This is the front wall of a square steel housing set in a bulk-material chute; 60 are needed a year. Measured from the wall's bottom centre, a fixed 25 mm shaft passes through at 20 mm right and 407 mm up, and a clamp welded outside brings 1.1 kN down into the wall there. The housing is 730 mm square and 880 mm high, and joins chute flanges with M10 bolts at 129 mm pitch, 22 mm outside the wall face; the side walls supply the corner bolts. A 384 × 156 mm seal plate must pass out through the wall, centred 280 mm from the shaft and tilted 30° to the left. Its cover takes six M6 screws, three by two at 206 × 204 mm. Low down, one cover over both outlets takes ten, five by two at 156 × 180 mm, centred 125 mm up. A ridge welded inside on the centre line is 76 mm wide and 88 mm high. Dust is damp and abrasive.

The wall has to carry a shaft, join two chutes and still open wide in three places. I laser cut it from 3 mm 304, which needs no paint, and fold a 41 mm flange outward at top and bottom. The flanges stop short of the corners, which the side walls fill.

The upper port is 386 × 182 mm and tilted with the seal plate, so the plate passes with 1 mm at each end and 13 mm along each side. The shaft hole is 26 mm: the clamp locates the shaft, not the sheet.

Each low port is 287 × 156 mm. Its lower inner corner is cut off at 45°, parallel to the ridge inside, which leaves about 18 mm of sheet for the ridge's weld. A 24 mm post stays between the two ports.

Cover holes are tapped M6 straight into the sheet. That gives only three threads, enough for light covers. The flange holes are slots, 11 × 15 mm, long in the outward direction, to forgive a fold that is slightly out.

The part in CadQuery (millimetres):

```python
"""Clamp wall."""

import cadquery as cq

WIDTH, HEIGHT, FLANGE = 730, 880, 41
T = 3
BEND_R = 3
OUTER = WIDTH / 2
FLANGE_HOLE, FLANGE_SLOT, FLANGE_PITCH = 11, 15, 129  # ISO 273 clearance for M10 chute bolts
AXIS_X, AXIS_Z = 20, 407
PORT_TILT, PORT_R, PORT = 30, 280, (386, 182)  # the three ports are open; the plant's covers or ducts are screwed on before it runs
PORT_SCREWS = (206, 204)
WINDOW_X, WINDOW_Z, WINDOW_CHAMFER = (12, 299), (47, 203), 54
WINDOW_SCREWS = (156, 180)
JOURNAL_D = 25


def wall(width, flange_length):
    """Outer face on y = 0, flanges folded out toward -y."""
    outside = (
        cq.Workplane("XY", origin=(0, -FLANGE, 0))
        .box(width, FLANGE + T, HEIGHT, centered=(True, False, False))
        .edges("|X and >Y")
        .fillet(BEND_R + T)
    )
    inside = (
        cq.Workplane("XY", origin=(0, -FLANGE, T))
        .box(width, FLANGE, HEIGHT - 2 * T, centered=(True, False, False))
        .edges("|X and >Y")
        .fillet(BEND_R)
    )
    part = outside.cut(inside)
    for z in (T / 2, HEIGHT - T / 2):
        part = part.union(
            cq.Workplane("XY", origin=(0, -(FLANGE + BEND_R) / 2, z)).box(flange_length, FLANGE - BEND_R, T)
        )
    slots = (
        cq.Workplane("XY", origin=(0, OUTER - 3 * FLANGE_PITCH, 0))
        .rarray(FLANGE_PITCH, 1, 5, 1)
        .slot2D(FLANGE_SLOT, FLANGE_HOLE, 90)
        .extrude(HEIGHT)
    )
    return part.cut(slots)


(x0, x1), (z0, z1) = WINDOW_X, WINDOW_Z
window = (
    cq.Workplane("XZ")
    .polyline([(x0 + WINDOW_CHAMFER, z0), (x1, z0), (x1, z1), (x0, z1), (x0, z0 + WINDOW_CHAMFER)])
    .close()
    .extrude(-T)
    .edges("|Y")
    .fillet(14)
    .mirror("YZ", union=True)
)
window_screws = (
    cq.Workplane("XZ", origin=(0, 0, sum(WINDOW_Z) / 2))
    .rarray(*WINDOW_SCREWS, 5, 2)
    .circle(3)  # M6 for a cover
    .extrude(-T)
)

axis = cq.Workplane("XZ", origin=(AXIS_X, 0, AXIS_Z))
journal = axis.circle(JOURNAL_D / 2 + 0.5).extrude(-T)

port_plane = (
    cq.Workplane("XZ", origin=(AXIS_X, 0, AXIS_Z))
    .transformed(rotate=(0, 0, PORT_TILT))
    .center(0, PORT_R)
    .plane
)
port = cq.Workplane(port_plane).rect(*PORT).extrude(-T).edges("|Y").fillet(8)
port_screws = (
    cq.Workplane(port_plane)
    .rarray(*PORT_SCREWS, 3, 2)
    .circle(3)  # M6 for a cover
    .extrude(-T)
)

result = (
    wall(WIDTH, WIDTH + 2 * BEND_R)
    .cut(window)
    .cut(window_screws)
    .cut(journal)
    .cut(port)
    .cut(port_screws)
)
```
